Please design a lid for an inspection opening in a flat steel wall. Through the opening a fitter checks and oils a drive chain; with the lid on, fingers and dirt must stay out.

Taking the opening's centre as datum, it is 42 mm wide and 52 mm high with 4 mm corners. Four M4 threads are in the wall at 27 mm to each side and 32 mm up and down. A road wheel turns 11 mm in front of the wall, so lid and fasteners together must stay well below that. There is no load beyond a knock. The machine works indoors in the dry, and we build 1,000 a year.

A flat plate is enough, since the wall is flat and nothing presses on the lid. I cut it from 1.5 mm DC01 sheet by laser and powder coat it, with no bends.

At 66 x 76 mm it overlaps the opening by 12 mm all round. The screw positions then fall midway in that border, 6 mm from the lid's edge and 6 mm from the opening. The holes are 4.5 mm, which gives the M4 screws room for the wall's own tolerance. Corners are rounded to 3 mm so that they don't catch a sleeve.

With a lock washer and a pan head the whole stands about 5 mm off the wall, less than half the way to the wheel.

The model, in CadQuery:

```python
"""Access cover."""

import cadquery as cq

CLEAR = 4.5
ACCESS_W = 46
ACCESS_H = 56
GUARD_T = 1.5
ACCESS_SCREWS = [(s * (ACCESS_W / 2 + 4), t * (ACCESS_H / 2 + 4)) for s in (1, -1) for t in (1, -1)]

result = (
    cq.Workplane("XY")
    .box(ACCESS_W + 20, ACCESS_H + 20, GUARD_T, centered=(True, True, False))
    .edges("|Z")
    .fillet(3)
    .faces(">Z")
    .workplane(origin=(0, 0, GUARD_T))
    .pushPoints(ACCESS_SCREWS)
    .hole(CLEAR)
)
```
